Carrying handle on the front of a suitcase record player, 50,000 a year. Datum: the pin axis, midway between its two ends.

- Hangs on two 3 mm pins on one line, 9.5 mm off the case's face. Each pin sits in a pair of ears 15 mm apart inside, centred at x = ±54.5.
- Swings freely, from hanging against the case to lying up over the lid.
- Hanging, it must clear the table, 57 mm below the pins.
- Swung up, it must pass round the lid's latch, 28 mm wide and reaching 38 mm above the pins.
- Carries the case with its front upward: 75 N at the middle, straight out from the face.
- Room for four fingers; no sharp edges in the palm.
- Always in view, touched by damp hands.

Table and latch leave a band of 38 to 57 mm from the pins for the grip. I put its inner edge at 40.5 mm and its outer edge at about 55, so it clears both by about 2 mm. Pulled out, it leaves 50 mm between grip and case for the fingers.

It is die-cast zinc, polished and chromed. The bow is oval, 8.8 mm deep. It is 14 mm wide in the palm and slims to about 9 mm near the ends. A solid bar would be heavy and slow to cool, so it is cored from behind; the core gets shallower toward the ends and stops at the eyes, which stay whole.

Left plain, the core's rim would be a sharp edge in the palm, which the brief rules out. Its two sides run along the back of the grip, about 8 mm apart in the middle, and would meet the outside at just under 80°. So the whole rim is rounded to 1 mm, from eye to eye.

Taken as a beam on its pins, the middle sees 37.5 x 54.5 = 2,044 N·mm, about 14 N/mm² in the cored section.

Each eye is a barrel 14.5 mm long, with 0.25 mm of play to each ear, and a 3.2 mm hole formed by a slide.

The model, in FreeCAD:

```python
"""Handle."""

import FreeCAD as App
import Part
from FreeCAD import Vector

CLEAR = 3.2
HANDLE_X = 54.5
EAR_GAP = 15
BOW = [(HANDLE_X, 0, 5.5), (54.5, -12, 5), (52.5, -25, 4.5), (46.5, -37.5, 4.3), (37.5, -46, 4.5), (27, -49.5, 5), (14, -48.5, 6.5), (0, -47.5, 7)]
PAIR = (-1, 1)


def bow(thin, half_depth, back=0):
    """A loft of ellipses along the handle's centre line; one that is set back gets shallower toward its ends."""
    rows = BOW + [(-x, y, w) for x, y, w in BOW[-2::-1]]
    sections = []
    for k, (x, y, w) in enumerate(rows):
        z = -back * (1.5 if y == 0 else 1)
        before, after = rows[max(k - 1, 0)], rows[min(k + 1, len(rows) - 1)]
        way = Vector(after[0] - before[0], after[1] - before[1], 0)
        center = Vector(x, y, z)
        across = way.cross(Vector(0, 0, 1)).normalize() * (w - thin)
        down = Vector(0, 0, -half_depth)
        # Part.Ellipse takes the end of the major axis first
        if w - thin >= half_depth:
            ellipse = Part.Ellipse(center + across, center + down, center)
        else:
            ellipse = Part.Ellipse(center + down, center - across, center)
        sections.append(Part.Wire([ellipse.toShape()]))
    return Part.makeLoft(sections, True, False, False, 8)


handle = bow(0, 4.4).cut(bow(2.5, 7, 6))  # cored from behind
rim = App.BoundBox(-60, -60, -5, 60, -1, -2)
handle = handle.makeFillet(1, [e for e in handle.Edges if rim.isInside(e.CenterOfMass)])  # the core's rim lies in the palm

end = [(0, EAR_GAP / 2 - 0.25), (1.8, EAR_GAP / 2 - 0.25), (4, 6.4), (4.8, 5.6)]
profile = [(z, r) for r, z in end] + [(-z, r) for r, z in end[::-1]]
for s in PAIR:
    points = [Vector(s * HANDLE_X + z, r, 0) for z, r in profile]
    face = Part.Face(Part.makePolygon(points + points[:1]))
    eye = face.revolve(Vector(0, 0, 0), Vector(1, 0, 0), 360)
    handle = handle.fuse(eye)

handle = handle.cut(Part.makeCylinder(CLEAR / 2, 4 * HANDLE_X, Vector(-2 * HANDLE_X, 0, 0), Vector(1, 0, 0)))

result = handle
Part.show(result)
```
